- Right half of the skirt round a robot's base. It hides wheels and electronics, and comes off sideways for service.
- Datum: the floor under the robot's middle.
- Outer surface, from the styling: level ellipses with reach forward, reach back and half width of 298/298/298 up to 46 mm high, 319/308/310 at 176 and 292/235/260 at 400.
- The upper edge sweeps from about 190 mm at the nose to 450 at the side and 225 at the back. A rubber bead is pushed onto it.
- A level groove 71 mm up, and a fine line at 402 that carries on a seam of the panels beside it.
- Meets the left half on the middle plane. Bonded strips lap that joint, 23 to 176 mm up.
- Bonded pegs hold it: two at 37 mm up, 120 fore and aft; one at 354 on the side.
- Ramped floor strips of 8 mm pass below.
- 100 a year, painted.

At about 630 × 310 × 430 mm this is a large thin shell, and an injection mould for it would never be paid back by 100 a year. It is formed from ABS sheet to a wall of 3.5 mm, and drawn sideways off the tool. The sheet thins as it stretches: over a tool of 630 × 430 mm and 310 deep, ends included, 0.27 m² grows to about 0.65 m², or 2.4 times. So the sheet must start at about 8.5 mm; one of 3.5 would end at about 1.5.

The groove, 1.8 mm deep, can be formed in. It runs level all the way round, so nowhere does it lock the shell to the tool. The seam line is finer, 2.5 wide and 1 deep, and is routed afterwards; 2.5 mm of wall remains under it.

The sweeping upper edge and the rim are trimmed by the same router. The rim ends 20 mm above the floor, clear of the 8 mm strips. The mating edge stops 0.15 mm short of the middle plane, which leaves a 0.3 mm joint between the halves. The shell has no holes: pegs and strips are bonded inside, so the painted face stays whole.

CAD program (FreeCAD, mm):

```python
"""Skirt right."""

import math
import FreeCAD as App
import Part
from FreeCAD import Vector

WALL = 3.5
DRAFT = 1.5
FLOOR_GAP = 20
SEAM_Z = 403
SEAM_GAP = 1.5
BODY = [
    (0, 293, 293, 293, 2, 2),
    (46, 293, 293, 293, 2, 2),
    (112, 305, 303, 304, 2, 2),
    (176, 314, 303, 305, 2, 2),
    (240, 318, 292, 301, 2, 2),
    (310, 312, 268, 288, 2, 2),
    (400, 287, 230, 255, 2, 2),
    (480, 244, 189, 214, 2, 2),
    (550, 204, 157, 175, 2, 2),
    (620, 179, 142, 152, 2.1, 2.1),
    (700, 169, 139, 146, 2.2, 2.3),
    (780, 158, 137, 143, 2.3, 2.5),
    (840, 150, 138, 143, 2.5, 2.8),
    (900, 146, 143, 156, 3.3, 3.4),
    (970, 146, 150, 162, 4.4, 4.2),
    (1040, 148, 156, 163, 5.8, 4.8),
    (1105, 150, 159, 163, 8, 5),
    (1147, 145, 149, 162, 8, 4.4),
    (1180, 117, 117, 152, 5, 3.3),
    (1202, 80, 77, 112, 2.7, 2.3),
    (1212, 61, 61, 66, 2, 2),
    (1226, 57, 57, 57, 2, 2),
    (1238, 57, 57, 57, 2, 2),
    (1254, 57, 57, 57, 2, 2),
    (1275, 57, 57, 57, 2, 2),
]
SKIRT_STEP, SKIRT_JOINT = 5, 0.3  # the lower skirt, of which this is half, stands this far proud of the form that BODY gives; the gap between its halves
GROOVE_Z, GROOVE_R, GROOVE_DEPTH = 71, 18, 1.8
SCORE_D, SCORE_DEPTH, SCORE_ENDS = 2.5, 1, (46, 142)  # the seam above the panels runs on across the lower skirt, between these angles; there it is a routed line
ARCH = [(326, 170), (316, 206), (301, 246), (280, 285), (228, 348), (180, 389), (123, 420), (40, 445), (-15, 451), (-68, 446), (-120, 428), (-170, 398), (-220, 351), (-262, 296), (-308, 214)]


def blend(rows):
    """Gives the row at any place u, counted in rows, on curves that pass through the rows and never overshoot them."""
    steps = [math.hypot(b[0] - a[0], max(abs(v - u) for u, v in zip(a[1:4], b[1:4]))) for a, b in zip(rows, rows[1:])]
    rates = [[(v - u) / h for u, v in zip(a, b)] for a, b, h in zip(rows, rows[1:], steps)]
    inner = [[3 * (g + h) / ((2 * h + g) / p + (h + 2 * g) / q) if p * q > 0 else 0 for p, q in zip(a, b)] for a, b, g, h in zip(rates, rates[1:], steps, steps[1:])]
    slopes = [rates[0], *inner, rates[-1]]

    def row(u):
        k = min(max(int(u), 0), len(steps) - 1)
        t, h = u - k, steps[k]
        return [(1 + 2 * t) * (1 - t) ** 2 * a + t * (1 - t) ** 2 * h * p + t * t * (3 - 2 * t) * b + t * t * (t - 1) * h * q for a, b, p, q in zip(rows[k], rows[k + 1], slopes[k], slopes[k + 1])]

    return row


body_row = blend(BODY)


def outline(row, angle):
    """The point of a row's section at an angle: along its reach, and across."""
    c, s = math.cos(math.radians(angle)), math.sin(math.radians(angle))
    reach, n = (row[1], row[4]) if c > 0 else (row[2], row[5])
    k = (abs(c) ** n + abs(s) ** n) ** (-1 / n)
    return reach * k * c, row[3] * k * s, n


def body_point(u, angle):
    """Full sections lean in from the parting, for draft."""
    row = body_row(u)
    x, y, n = outline(row, angle)
    return Vector(x, y * (1 - min(n - 2, 1) * math.tan(math.radians(DRAFT)) * abs(x) / row[3]), row[0])


def surface(point, u, angle, inset=0.0):
    """A point that lies inset under a surface, and the normal there."""
    normal = (point(u, angle + 0.005) - point(u, angle - 0.005)).cross(point(u + 0.001, angle) - point(u - 0.001, angle))
    normal.normalize()
    return point(u, angle) - normal * inset, normal


def level(z):
    """The place in the body's rows that lies at a height."""
    low, high = 0.0, len(BODY) - 1.0
    for _ in range(30):
        mid = (low + high) / 2
        low, high = (mid, high) if body_row(mid)[0] < z else (low, mid)
    return low


def spline(points):
    curve = Part.BSplineCurve()
    curve.interpolate(Points=points, Parameters=[float(k) for k in range(len(points))])
    return curve.toShape()


def half_body(first, last, facing, inset, spans=16):
    """The half of the body that faces an angle, between two rows. It runs on past its parting, with draft."""
    ahead = Vector(math.cos(math.radians(facing)), math.sin(math.radians(facing)), 0)
    side, wires, count = Vector(0, 0, 1).cross(ahead), [], 3 * (last - first)
    for i in range(count + 1):
        points = [surface(body_point, first + i / 3, facing + 89.99 * (2 * j / spans - 1), inset)[0] for j in range(spans + 1)]
        step = (points[1] - points[0]).Length
        ways = [(side * (way * math.tan(math.radians(2 * DRAFT))) - ahead) * step for way in (-1, 1)]
        points = [points[0] + ways[0] * 2, points[0] + ways[0], *points, points[-1] + ways[1], points[-1] + ways[1] * 2]
        if i in (0, count):
            points = [Vector(p.x, p.y, points[0].z) for p in points]
        wires.append(Part.Wire([spline(points), Part.LineSegment(points[-1], points[0]).toShape()]))
    return Part.makeLoft(wires, True, False, False, 8)


def skirt_form(inset):
    """The left half of the lower skirt, with the groove above its rim."""
    groove = Part.makeTorus(body_row(level(GROOVE_Z))[3] + SKIRT_STEP + GROOVE_R - GROOVE_DEPTH, GROOVE_R + inset)
    groove.Placement = App.Placement(Vector(0, 0, GROOVE_Z), App.Rotation(Vector(0, 0, 1), -90))
    return half_body(0, 8, 90, inset - SKIRT_STEP).cut(groove)


def score_line(steps):
    """Points along the middle of the seam's round floor, on the left half."""
    (first, last), u = SCORE_ENDS, level(SEAM_Z - SEAM_GAP / 2)
    return [surface(body_point, u, first + (last - first) * k / steps, SCORE_DEPTH - SCORE_D / 2 - SKIRT_STEP)[0] for k in range(steps + 1)]


def skirt_score():
    """The seam's line, open toward the side."""
    line = spline(score_line(12))
    wires = []
    for k in range(13):
        u = line.getParameterByLength(line.Length * k / 12) if k < 12 else line.LastParameter
        near, along = line.valueAt(u), line.tangentAt(u)
        out = Vector(0, 1, 0) - along * along.y
        out.normalize()
        far = near + out * (2 * SCORE_D)
        out = out * (SCORE_D / 2)
        up = along.cross(out)
        wires.append(Part.Wire([
            Part.Arc(near + up, near - out, near - up).toShape(),
            Part.LineSegment(near - up, far - up).toShape(),
            Part.Arc(far - up, far + out, far + up).toShape(),
            Part.LineSegment(far + up, near + up).toShape(),
        ]))
    return Part.makeLoft(wires, True, False, False, 8)


def skirt_half():
    arch = [Vector(x, SKIRT_JOINT / 2, z) for x, z in ARCH]
    curve = Part.BSplineCurve()
    curve.interpolate(arch)
    corners = [(-340, ARCH[-1][1]), (-340, FLOOR_GAP), (340, FLOOR_GAP), (340, ARCH[0][1])]
    rest = Part.makePolygon([arch[-1], *[Vector(x, SKIRT_JOINT / 2, z) for x, z in corners], arch[0]])
    skirt = Part.Face(Part.Wire([curve.toShape(), *rest.Edges])).extrude(Vector(0, 400, 0))
    skirt = skirt.common(skirt_form(0))
    skirt = skirt.cut(skirt_form(WALL))
    return skirt.cut(skirt_score())


result = skirt_half().mirror(Vector(0, 0, 0), Vector(0, 1, 0))
Part.show(result)
```
